- Closed side wall of a control cabinet round a robot's column. Datum: column axis (y = 0, rearward) and the floor.
- Below: a steel base at 152, with M6 threads at y = -90, 110 and 730, all 164.5 high.
- Front panel: its bent edge ends at y = -130. Back panel: outer face at y = 776.
- Roof panel, seen from the side: level at 970 to y = 310, up to (407, 1056), upright to 1222, level to y = 519, down to (776, 935).
- A mounting plate with 25 mm lips meets the wall at y = 400 and carries about 11 kg.
- Air filter: body 123 square, four M3 screws 136 apart each way, centred at (560, 944).
- IP54, dusty hall.
- 300 a year.

The wall carries little and is stiffened on every edge by its neighbours, so it is flat DC01 sheet, 1.5 mm thick, laser-cut with no bends. Front, roof, back and mounting plate are welded to it, and the cabinet is coated as one.

Its outline follows the roof's line exactly, so the corner weld runs on without gaps to fill. At the front it stops at y = -130, where the front panel's bent edge takes over, so the visible front corner is a bend and not a weld.

The filter's opening is 124 square, half a millimetre round the body. The sheet is too thin for threads, so the four 4.2 mm holes round it take clinch nuts M3. Three 6.6 mm holes near the lower edge pass the M6 screws into the base. These are up to 620 mm apart and don't seal the joint, so a bead of sealant closes the lower edge for IP54. The outer edges are drawn square, and get a 0.3 mm chamfer before coating.

The model, in OpenSCAD:

```openscad
// Cabinet side, drawn flat: x is the brief's y, y is the height above the floor, and z runs through the sheet. The hatch is for the opposite wall only.

$fn = 96;

CLEAR_6 = 6.6;
CLINCH_3 = 4.2;  // self-clinching nut: hole
BEAM_H = 150;
DECK_T = 2;
PLATE_T = 25;
DECK_Z = BEAM_H + DECK_T;
SILL_Y = 730;
SHEET = 1.5;
CABINET_FRONT = -175;
CABINET_BACK = 776;
CABINET_RETURN = 45;
CABINET_Z = 970;
DECK_END = 310;
KNEE = [407, 1056];
CONSOLE_Z = 1222;
CONSOLE_END = 519;
BACK_Z = 935;
CABINET_SCREWS = [-90, 110, SILL_Y];
VENT_AT = [560, 944];
VENT_CUT = 124;
VENT_R = 3;
VENT_SCREWS = 68;

module rounded_rectangle(w, h, r) {
    offset(r = r) square([w - 2 * r, h - 2 * r], center = true);
}

module corners(x, y) {
    for (a = [-1, 1], b = [-1, 1])
        translate([a * x, b * y]) children();
}

module outline() {
    front = CABINET_FRONT + CABINET_RETURN;
    polygon([
        [front, DECK_Z],
        [CABINET_BACK, DECK_Z],
        [CABINET_BACK, BACK_Z],
        [CONSOLE_END, CONSOLE_Z],
        [KNEE[0], CONSOLE_Z],
        KNEE,
        [DECK_END, CABINET_Z],
        [front, CABINET_Z]
    ]);
}

module cabinet_side() {
    linear_extrude(SHEET)
        difference() {
            outline();
            translate(VENT_AT) {
                rounded_rectangle(VENT_CUT, VENT_CUT, VENT_R);
                corners(VENT_SCREWS, VENT_SCREWS) circle(d = CLINCH_3);
            }
            for (y = CABINET_SCREWS)
                translate([y, DECK_Z + PLATE_T / 2]) circle(d = CLEAR_6);
        }
}

cabinet_side();
```
